One half of a small gear motor's housing, 6,000 a year, closes at a flat seam and lies against a plate 9.4 mm below it. Along x from the output axis: the shaft, 5.5 mm narrowing to 5 mm, passes through at 0 with up to 22 N of side load; a 2 mm gear pin at 11.25 reaches 10 mm deep, where the plate has an 8 x 4.5 mm slot; M3 screws pass at 20.4, y ±8.75; and a 20 mm motor with flats 15 mm apart starts at 26, with a 6 mm bush 1.6 mm long and a 5.7 mm pinion, from 20.5 to 16.5, in front, held by a strap hooked at 30.5, where the plate has a slot from 30 to 34, 6.5 mm wide. A gear 18.9 mm across runs on the shaft down to 1.3 mm deep, with a 7.8 mm recess 0.8 mm high, and goes in before the shaft; a crown gear 14.8 mm across runs on the pin down to 4.5 mm. The other half brings 1.6 mm pegs at -8.4, y ±8.4, and 2.2 mm tapping screws at 22.8, y ±4.8.

This half has to locate two gear axes, a motor and a lid, so it is moulded in one piece in ABS, with walls of 1 to 1.3 mm and 1° of draft toward the seam. Outside the M3 screws only 0.7 mm is left, and round them the corners are solid, up to 4 mm thick, so they cool last and may sink.

The pin reaches deeper than the outer face, so its socket continues into a 4 mm boss, 2 mm high, that stands in the plate's slot. Inside, a 4.4 mm boss round the pin ends 4.6 mm below the seam and carries the crown gear.

A sleeve, 7.6 mm at its foot, rises round the output shaft. It gives the shaft a long bearing with 0.2 mm of play, and its end stands 0.7 mm inside the large gear's recess. That centres the gear until the shaft is in. The crown gear's rim would pass only about 0.1 mm from the sleeve, so the sleeve is notched there.

The tapping screws cut into 1.75 mm pilot holes, and the pegs enter 1.7 mm sockets. The strap's hook leans 0.2 mm over its foot, so that a pull draws the strap down. That lean is an undercut to the mould's draw, so a small slide along y has to form the hook's front.

The model, in FreeCAD:

```python
"""Gearbox base, drawn upside down: the seam lies on z = 0, and the face toward the plate is up at z = 9.4.

The gears' heights (CROWN_Z, IDLER_Z, OUTPUT_Z) count the other way, and are negative inside this half.
"""

import math
import FreeCAD as App
import Part
from FreeCAD import Vector

M3_CLEAR = 3.2
DRAFT, FIT_DRAFT = 1, 0.6  # walls; shafts and bores
PLAY = 0.2  # running fits between moulded pieces, on the diameter
CLOSE = 0.05  # steel pins and shafts in their seats, on the diameter
END_PLAY = 0.1
BOX_T, BOX_W, BOX_R = 18.8, 22.4, 4.5
BOX_END = 26
BOX_WALL, BOX_EDGE = 1.3, 0.4
BOX_FLOOR = BOX_T / 2 - BOX_WALL
NECK_END, NECK_D, NECK_T = 37, 22.2, 17.4
LUG, LUG_T, LUG_R, LUG_HOLE = 5, 3, 1, 2
FIX_AT, FIX_PITCH = 20.4, 17.5
FIX_HOLES = [(FIX_AT, side * FIX_PITCH / 2) for side in (1, -1)]
BOSS_D, BOSS_H = 4, 2
HOOK_AT, HOOK_L, HOOK_W, HOOK_H, HOOK_LAND, HOOK_UNDERCUT = 32, 3, 3.6, 1, 1, 0.2
GEAR_ROOM_W, GEAR_ROOM_END, GEAR_ROOM_R = 19.8, 19.2, (9.5, 8.5)
PINION_ROOM_W, PINION_ROOM_END = 6.4, 21
ROTOR_WAY = 3
CASE_SCREWS = [(22.8, side * 4.8) for side in (1, -1)]
CASE_PILOT = 1.75
PEGS, PEG_D, PEG_H = [(-8.4, side * 8.4) for side in (1, -1)], 1.6, 2
PIN_D, PIN_L, PIN_BOSS_D = 2, 20, 4.4  # ISO 2338
SLEEVE_D, SLEEVE_NOTCH = 7.6, 3  # carries the idler, and is notched for the crown's rim
SLEEVE_PILOT = 0.8  # its end stands in the idler, and centres it until the shaft is in
MODULE = 0.5
THIRD_PINION, OUTPUT = 12, 33  # numbers of teeth, for the distance between the axes
PIN_AT = MODULE * (THIRD_PINION + OUTPUT) / 2
GEAR_GAP = 0.15  # end play between gears
CROWN_Z = (-4.5, -3, -1.8, 1.8, 3.4)  # underside, tooth roots, foot and top of its pinion, top of its collar
IDLER_Z = (-1.3, 1.3, 5.5)  # underside, top of the wheel, top of its pinion
OUTPUT_Z = (IDLER_Z[2] + GEAR_GAP, BOX_FLOOR - GEAR_GAP)
SHAFT_D, SHAFT_L = 5.5, 37  # TT output shaft, at the roots of its draft
LEAD_IN = 0.3
MOTOR_D, MOTOR_T, MOTOR_L = 20, 15, 25
CAN_L = 20
BUSH_D, BUSH_H = 6, 1.6


def taper(height, angle=DRAFT):
    """What a drafted wall loses over that height."""
    return height * math.tan(math.radians(angle))


def mouth(part, *centre):
    """The edge of the bore that opens at that point."""
    return min((edge for edge in part.Edges if isinstance(edge.Curve, Part.Circle) and (edge.Curve.Center - Vector(*centre)).Length < 0.01), key=lambda edge: edge.Curve.Radius)


def outline(x1, x2, width, r1, r2, z):
    """A rectangle from x1 to x2, centred on y = 0, with corners of radius r1 at x1 and r2 at x2."""
    y1, y2 = width / 2 - r1, width / 2 - r2
    corners = [(x1 + r1, -y1, r1, 180), (x2 - r2, -y2, r2, 270), (x2 - r2, y2, r2, 0), (x1 + r1, y1, r1, 90)]

    def on_corner(corner, turn):
        x, y, r, angle = corner
        a = math.radians(angle + turn)
        return Vector(x + r * math.cos(a), y + r * math.sin(a), z)

    edges = []
    for i, corner in enumerate(corners):
        x, y, r, angle = corner
        if r > 0:
            edges.append(Part.makeCircle(r, Vector(x, y, z), Vector(0, 0, 1), angle, angle + 90))
        edges.append(Part.LineSegment(on_corner(corner, 90), on_corner(corners[(i + 1) % 4], 0)).toShape())
    return Part.Wire(edges)


def drafted_block(x1, x2, width, height, angle=DRAFT, r1=0, r2=0):
    """Stands on z = 0, where it has those sizes, and narrows upward."""
    loss = taper(height, angle)
    foot = outline(x1, x2, width, r1, r2, 0)
    top = outline(x1 + loss, x2 - loss, width - 2 * loss, max(r1 - loss, 0), max(r2 - loss, 0), height)
    return Part.makeLoft([foot, top], True, True)


def round_top(block, height):
    """Rounds the edges of the block's top face."""
    return block.makeFillet(BOX_EDGE, [e for e in block.Edges if abs(e.CenterOfMass.z - height) < 0.01])


def drafted_pin(diameter, height, angle=DRAFT):
    """Stands on z = 0, where it has that diameter, and narrows upward; a negative height hangs it below."""
    length = abs(height)
    return Part.makeCone(diameter / 2, diameter / 2 - taper(length, angle), length, Vector(0, 0, 0), Vector(0, 0, 1 if height > 0 else -1))


def motor_cradle():
    """The room for the motor in a shell half, open toward +x."""
    can = Part.makeCylinder((MOTOR_D + END_PLAY) / 2, 3 * MOTOR_L, Vector(0, 0, 0), Vector(1, 0, 0))
    return can.common(drafted_block(BOX_END, BOX_END + MOTOR_L + 2, 2 * BOX_W, (MOTOR_T + END_PLAY) / 2, FIT_DRAFT))


def pin_socket():
    return Part.makeCylinder((PIN_D + CLOSE) / 2, PIN_L / 2 + END_PLAY, Vector(PIN_AT, 0, 0))


def shell_half():
    """What base and cover share; each lies on its seam."""
    nose, flat = -BOX_W / 2, NECK_T / 2
    neck = Part.makeCylinder(NECK_D / 2, NECK_END, Vector(BOX_END - BOX_WALL, 0, 0), Vector(1, 0, 0))
    neck = neck.common(drafted_block(0, NECK_END, 2 * BOX_W, flat))
    block = round_top(drafted_block(nose, BOX_END, BOX_W, BOX_T / 2, r1=BOX_R), BOX_T / 2)
    shell = block.fuse(neck).removeSplitter()
    shell = shell.fuse(drafted_pin(BOSS_D, BOSS_H).translated(Vector(PIN_AT, 0, BOX_T / 2)))
    lug = drafted_block(nose - LUG, nose + BOX_WALL, LUG, LUG_T / 2, r1=LUG_R)
    shell = shell.fuse(lug).removeSplitter()
    # undercut hook for the strap, with a ramp toward the motor; its tip stands in the plate's slot
    catch = HOOK_AT - HOOK_L / 2
    profile = [(catch, flat), (catch + HOOK_L, flat), (catch + HOOK_LAND, flat + HOOK_H), (catch - HOOK_UNDERCUT, flat + HOOK_H), (catch, flat)]
    hook = Part.Face(Part.makePolygon([Vector(x, -HOOK_W / 2, z) for x, z in profile])).extrude(Vector(0, HOOK_W, 0))
    shell = shell.fuse(hook).removeSplitter()
    # room for the gears and the pinion
    room = drafted_block(-GEAR_ROOM_W / 2, GEAR_ROOM_END, GEAR_ROOM_W, BOX_FLOOR, r1=GEAR_ROOM_R[0], r2=GEAR_ROOM_R[1])
    shell = shell.cut(round_top(room, BOX_FLOOR))
    for end, width in ((PINION_ROOM_END, PINION_ROOM_W), (BOX_END - BOX_WALL + PLAY, ROTOR_WAY)):
        shell = shell.cut(drafted_block(0, end, width, BOX_FLOOR, r1=BOX_WALL / 2, r2=BOX_WALL / 2)).removeSplitter()
    # cradle for the motor and its bush
    shell = shell.cut(motor_cradle())
    bush_seat = BOX_END - BUSH_H - END_PLAY
    shell = shell.cut(Part.makeCylinder((BUSH_D + END_PLAY) / 2, CAN_L, Vector(bush_seat + CAN_L, 0, 0), Vector(-1, 0, 0)))
    shell = shell.cut(Part.makeCylinder(LUG_HOLE / 2, LUG_T, Vector(nose - LUG / 2, 0, 0)))
    for x, y in FIX_HOLES:
        shell = shell.cut(drafted_pin(M3_CLEAR + PLAY, BOX_T / 2, FIT_DRAFT).translated(Vector(x, y, 0)))
    return shell.removeSplitter()


sleeve_end, crown_seat = -IDLER_Z[0] - SLEEVE_PILOT + END_PLAY, -CROWN_Z[0] + END_PLAY
base = shell_half()
base = base.fuse(drafted_pin(SLEEVE_D, sleeve_end - BOX_FLOOR).translated(Vector(0, 0, BOX_FLOOR)))
base = base.fuse(drafted_pin(PIN_BOSS_D, crown_seat - BOX_FLOOR).translated(Vector(PIN_AT, 0, BOX_FLOOR)))
base = base.removeSplitter()
shaft = drafted_pin(SHAFT_D + PLAY, SHAFT_L / 2 + OUTPUT_Z[0], FIT_DRAFT)
base = base.cut(shaft.translated(Vector(0, 0, -OUTPUT_Z[0])))
base = base.cut(pin_socket())
for x, y in CASE_SCREWS:
    base = base.cut(drafted_pin(CASE_PILOT, BOX_FLOOR, FIT_DRAFT).translated(Vector(x, y, 0)))
for x, y in PEGS:
    base = base.cut(Part.makeCylinder((PEG_D + END_PLAY) / 2, PEG_H + 1, Vector(x, y, 0)))
base = base.removeSplitter()
base = base.makeChamfer(LEAD_IN, [mouth(base, 0, 0, sleeve_end), mouth(base, PIN_AT, 0, crown_seat), *(mouth(base, *at, 0) for at in PEGS)])
base = base.cut(drafted_block(0, SLEEVE_D, SLEEVE_NOTCH, crown_seat + 2 * PLAY))

result = base.removeSplitter()
Part.show(result)
```
